Blocks a release shaft unless the switch is fully open. Datum: the lever's pivot, a 16 mm pin; x to the right, y up, in mm.

- Release shaft: axis at (78.9, −44.5), radius 10, with a flat that faces the pivot. It turns 25° anticlockwise to release. The flat is 90.3 from the pivot, square to a line 25° below x; that line passes 7 from the shaft's axis.
- To block, the lever stands just before the flat on that line. The shaft then pushes with up to 690 N.
- When the switch is open, a round eye of radius 18 stands at (−63.9, −113.5). It must swing the lever 7° clockwise, so that the shaft is free to turn.
- A fixed 12 mm pin at (2.3, −47) limits the swing to 8.5°.
- Another shaft, 57 across, passes through the lever's plane at (−56.6, −54.5). The lever must clear it.
- A spring of at least 15 N pulls toward a post at (69, 25), from a 5 mm pin in the lever.
- 200 a year.

All contacts lie in one plane, so one flat piece can hold the blocking tip, the foot and the stop. It is laser cut from tempered 42CrMo4, 6 thick, and the pivot hole is reamed to 16.

The tip has a radius of 4 and ends 90 from the pivot, so it stands 0.3 before the flat. The shaft closes that gap by turning 2.4°, so its push passes 3.6 beside the pivot and turns the lever toward free with 2.5 N m. The spring holds back 0.7 of that, and friction at the tip the rest: it needs a coefficient of 0.03, and greased steel has about 0.1. Over 8 × 6 the push is only 14 MPa.

A leg leads down to a level foot, 10 high, whose underside rests on the eye. They pass round the 57 mm shaft: the foot clears it by 2.5, and by 1.0 at the clockwise end of the swing. With the lever swung 7°, the tip has moved about 11 sideways, past the shaft's axis, where the flat turns away from it.

The stop pin stands in a round window of 19, 47 below the pivot. Its 3.5 of room on each side gives the 8.5°. A hole of 5, 45 along the arm, takes the spring's pin.

The model, in CadQuery:

```python
"""Interlock lever, drawn with the switch open and its foot lifted by the eye; the origin is its pivot. Otherwise its spring turns it 7 degrees anticlockwise, and its tip stands before the release shaft's flat."""

import cadquery as cq
from math import acos, atan2, cos, degrees, dist, hypot, radians, sin


def polar(radius, angle, centre=(0, 0)):
    return centre[0] + radius * cos(radians(angle)), centre[1] + radius * sin(radians(angle))


def heading(start, end):
    return degrees(atan2(end[1] - start[1], end[0] - start[0]))


def swung(point, angle, centre=(0, 0)):
    """Where a point of a lever lies when the lever is turned by angle and pivoted at centre."""
    return polar(hypot(*point), heading((0, 0), point) + angle, centre)


SWING = 40
LARGE_PIN = 16
CAMSHAFT = (120, 100)
ROLLER_ARM = 120
ROLLER_EYE = 18
ROLLER_AT = polar(ROLLER_ARM, SWING / 2)
FINGER_R = 134.5
HALF_SHAFT_D = 20
HALF_SHAFT_TURN = 25
RELEASE = 1  # the release shaft lets go with this to spare
CLOSING_SHAFT = (CAMSHAFT[0] + FINGER_R + RELEASE, CAMSHAFT[1] + HALF_SHAFT_D / 2)
POST_D = 5
INTERLOCK_ARM = 86
INTERLOCK_TIP = 4
INTERLOCK_HUB = 16
INTERLOCK_T = 6
INTERLOCK_SWING = 7
INTERLOCK_PIVOT = swung((-INTERLOCK_ARM - INTERLOCK_TIP - 0.3, 7), -HALF_SHAFT_TURN, CLOSING_SHAFT)  # its tip then stands 0.3 off the flat, 7 from the axis
INTERLOCK_ANGLE, INTERLOCK_FOOT, INTERLOCK_LEG = -HALF_SHAFT_TURN - INTERLOCK_SWING, (-78, -12, 5), 47  # the foot: toe, heel, half its height
INTERLOCK_LUG = polar(45, INTERLOCK_ANGLE)
INTERLOCK_WINDOW = 19


def prism(points, height):
    """A prism through (x, y, radius), its corners rounded."""
    body = cq.Workplane("XY").polyline([point[:2] for point in points]).close().extrude(height)
    for radius in sorted({point[2] for point in points}):
        rounded = [point[:2] for point in points if point[2] == radius]
        body = (
            body.edges("|Z")
            .filter(lambda e: any(dist((e.Center().x, e.Center().y), point) < 0.001 for point in rounded))
            .fillet(radius)
        )
    return body


def arm(hub_r, tip, tip_r, height, hub=(0, 0)):
    """A lever's arm: two eyes and their tangents."""
    way, tangent = heading(hub, tip), degrees(acos((hub_r - tip_r) / dist(hub, tip)))
    return (
        cq.Workplane("XY")
        .moveTo(*polar(hub_r, way + tangent, hub))
        .threePointArc(polar(hub_r, way + 180, hub), polar(hub_r, way - tangent, hub))
        .lineTo(*polar(tip_r, way - tangent, tip))
        .threePointArc(polar(tip_r, way, tip), polar(tip_r, way + tangent, tip))
        .close()
        .extrude(height)
    )


toe, heel, half = INTERLOCK_FOOT
level, knee = ROLLER_AT[1] + ROLLER_EYE + half - INTERLOCK_PIVOT[1], (0, -INTERLOCK_LEG)

piece = prism(
    [
        (-INTERLOCK_HUB, INTERLOCK_HUB, 15),
        (-INTERLOCK_HUB, knee[1] - 15, 20),
        (heel - 2 * half, level + half, 10),
        (toe - half, level + half, half - 1),
        (toe - half, level - half, half - 1),
        (heel + half, level - half, 10),
        (INTERLOCK_HUB, knee[1] - 8, 20),
        (INTERLOCK_HUB, INTERLOCK_HUB, 15),
    ],
    INTERLOCK_T,
).union(arm(INTERLOCK_HUB - 2, polar(INTERLOCK_ARM, INTERLOCK_ANGLE), INTERLOCK_TIP, INTERLOCK_T))

# the inside corners, where the arm leaves the leg
piece = (
    piece.edges("|Z")
    .edges(cq.selectors.BoxSelector((INTERLOCK_HUB - 2, -30, 0), (INTERLOCK_HUB + 2, 10, INTERLOCK_T)))
    .fillet(3)
)

piece = (
    piece.cut(cq.Workplane("XY").circle(LARGE_PIN / 2).extrude(INTERLOCK_T))
    .cut(cq.Workplane("XY").moveTo(*knee).circle(INTERLOCK_WINDOW / 2).extrude(INTERLOCK_T))  # its stop stands in this window
    .cut(cq.Workplane("XY").moveTo(*INTERLOCK_LUG).circle(POST_D / 2).extrude(INTERLOCK_T))
)

result = piece
```
